Design the right-hand side link of a crawler chain; 10,800 are needed a year.

Datum: the bush's axis at y = z = 0; x runs out from the chain's middle, y to the pin, z to the rollers. The pin's axis is at y = 135.

- A 39 mm bush, ending at x = 38, is pressed into one end, and a 24 mm pin into the other. Each link's pin end laps outside its neighbour's bush end, with 1 mm between them.
- A seal ring, 28 × 35 × 6.2 mm, sits on the pin against the bush's end and needs about 5 mm of room.
- Sprocket teeth 36 mm wide pass between the two side links.
- Rollers run on a flat rail at z = 38.
- The shoe bolts on at z = -30 by M12 at (x 38, y 44.5) and (x 50, y 90.5), into square nuts 19 wide and 11 high.

A stalled drive pulls 25.5 kN through each link, in grit.

The link has to step sideways between its two eyes, carry a rail and hold two nuts. Forging in 42CrMo4 gives that shape with unbroken grain, and the quantity pays for the dies. They part at x = 38.5, where the step is, with 5° draft both ways.

The bush end lies from x = 21 to 38, which leaves 3 mm beside the sprocket's teeth. The pin end lies from 39 to 55. They overlap between the eyes in a body 34 mm thick, and a local pad reaches x = 61 round the outer bolt.

Rail and shoe seat are milled and the eyes bored. A 35 mm counterbore, 4 mm deep, holds the seal. Two broached windows, 25 × 34 mm, take the nuts from the side and leave 12 mm under each nut and 22 mm of rail above.

At the bush eye about 470 mm² carries the pull: 25,500 / 470 = 54 MPa. The step adds bending, as the middles of the two ends lie 17.5 mm apart: 25,500 × 17.5 = 446,000 N mm. Even if the bush end took all of it, on a section modulus of about 1,340 mm³, that would be 333 MPa more, or some 390 MPa in all, against a yield point of about 650 MPa. Quenching and tempering gives the link its strength and toughness, but at about 300 HB the rail would wear fast in grit. The rail is therefore induction-hardened afterwards, to at least 50 HRC and some 5 mm deep.

The part in FreeCAD (millimetres):

```python
"""Right link."""

import FreeCAD as App
import Part
from FreeCAD import Vector
from math import asin, atan2, cos, dist, pi, radians, sin, tan

PITCH = 135
RAIL, SEAT = 38, 30  # pin line to the rail and to the shoe
RAIL_OVERHANG, LINK_STEP = 10, 35  # the rail runs past each pin; the link steps out this far from it
LINK_IN, LINK_MID, LINK_OUT, LINK_PAD = 21, 38.5, 55, 61  # faces of a link, from the track's middle
LINK_PLAY = 1  # between neighbouring links
BUSH_BOSS_R, PIN_BOSS_R, LINK_CORNER_R = 29.5, 25, 5
FORGE_DRAFT, FORGE_STOCK = 5, 2.5
PIN_D = 24
BUSH_D = 39
CHAIN_SEAL_D = 35
CHAIN_SEAL_DEPTH = 4
BOLT_ROWS = [(38, PITCH / 2 - 23), (50, PITCH / 2 + 23)]  # shoe bolts M12 on 76 x 100 x 46
SHOE_BOLT_HOLE = 12.5
WINDOW_W, WINDOW_H, WINDOW_R, NUT_SEAT = 25, 34, 2.5, -18  # nut windows
X_AXIS = Vector(1, 0, 0)


def round_about(circles, x, inset=0):
    """The taut outline round circles (centre, radius), listed anticlockwise."""
    circles = [(centre, r - inset) for centre, r in circles]
    pairs = list(zip(circles, circles[1:] + circles[:1]))
    ways = [atan2(b[1] - a[1], b[0] - a[0]) - asin((rb - ra) / dist(a, b)) for (a, ra), (b, rb) in pairs]
    rim = lambda centre, r, way: Vector(x, centre[0] + r * sin(way), centre[1] - r * cos(way))
    edges = []
    for (a, b), way, after in zip(pairs, ways, ways[1:] + ways[:1]):
        middle = way + (after - way) % (2 * pi) / 2
        edges.append(Part.LineSegment(rim(*a, way), rim(*b, way)).toShape())
        edges.append(Part.Arc(rim(*b, way), rim(*b, middle), rim(*b, after)).toShape())
    return Part.Wire(edges)


def drafted(circles, start, end):
    """The outline round circles, drawn in by the forging draft from x = start to x = end."""
    inset = abs(end - start) * tan(radians(FORGE_DRAFT))
    return Part.makeLoft([round_about(circles, start), round_about(circles, end, inset)], True, True)


def window_places():
    return [(y, NUT_SEAT + WINDOW_H / 2) for _, y in BOLT_ROWS]


def link_blank():
    """The right link forged in dies, which part at LINK_MID, with its rail and shoe seat machined."""
    r = LINK_CORNER_R
    low, high = r - SEAT - FORGE_STOCK, RAIL + FORGE_STOCK - r
    first, last, pad_y = LINK_STEP + r, PITCH - LINK_STEP - r, BOLT_ROWS[1][1]
    narrow_end = [((0, 0), BUSH_BOSS_R), ((24, low), r), ((last, low), r), ((last, high), r), ((r - RAIL_OVERHANG, high), r)]
    wide_end = [((first, low), r), ((PITCH - 22, low), r), ((PITCH, 0), PIN_BOSS_R), ((PITCH + RAIL_OVERHANG - r, high), r), ((first, high), r)]
    web = [((y, z), r) for y, z in ((first, low), (last, low), (last, high), (first, high))]
    pad = [((y, z), r) for y, z in ((pad_y - 11, low - 2 * r), (pad_y + 11, low - 2 * r), (pad_y + 11, NUT_SEAT), (pad_y - 11, NUT_SEAT))]
    inner, outer = LINK_MID - LINK_PLAY / 2, LINK_MID + LINK_PLAY / 2

    blank = Part.Face(round_about(web, inner)).extrude(X_AXIS * LINK_PLAY)
    blank = blank.multiFuse([
        drafted(narrow_end, inner, LINK_IN),
        drafted(wide_end, outer, LINK_OUT),
        drafted(pad, outer, LINK_PAD),
    ])
    between = Part.makeBox(LINK_PAD + 1, 3 * PITCH, SEAT + RAIL, Vector(0, -PITCH, -SEAT))
    blank = blank.common(between).removeSplitter()

    pad_foot = [
        e for e in blank.Edges
        if abs(e.CenterOfMass.x - LINK_OUT) < 0.1
        and abs(e.CenterOfMass.y - pad_y) < 16
        and low - 1 < e.CenterOfMass.z < 0
    ]
    return blank.makeFillet(2, pad_foot)  # the pad's foot


def make_right_link():
    # the two eyes and the nut windows
    cuts = [
        Part.makeCylinder(BUSH_D / 2, LINK_PAD + 1, Vector(0, 0, 0), X_AXIS),
        Part.makeCylinder(PIN_D / 2, LINK_PAD + 1, Vector(0, PITCH, 0), X_AXIS),
    ]
    w, h = WINDOW_W / 2 - WINDOW_R, WINDOW_H / 2 - WINDOW_R
    for y, z in window_places():
        corners = [((y - w, z - h), WINDOW_R), ((y + w, z - h), WINDOW_R), ((y + w, z + h), WINDOW_R), ((y - w, z + h), WINDOW_R)]
        cuts.append(Part.Face(round_about(corners, 0)).extrude(X_AXIS * (LINK_PAD + 1)))
    # seat of the chain seal
    cuts.append(Part.makeCylinder(CHAIN_SEAL_D / 2, LINK_PLAY / 2 + CHAIN_SEAL_DEPTH, Vector(LINK_MID, PITCH, 0), X_AXIS))
    for x, y in BOLT_ROWS:
        cuts.append(Part.makeCylinder(SHOE_BOLT_HOLE / 2, SEAT + NUT_SEAT, Vector(x, y, -SEAT)))

    link = link_blank()
    for tool in cuts:
        link = link.cut(tool)
    return link.removeSplitter()


result = make_right_link()
Part.show(result)
```
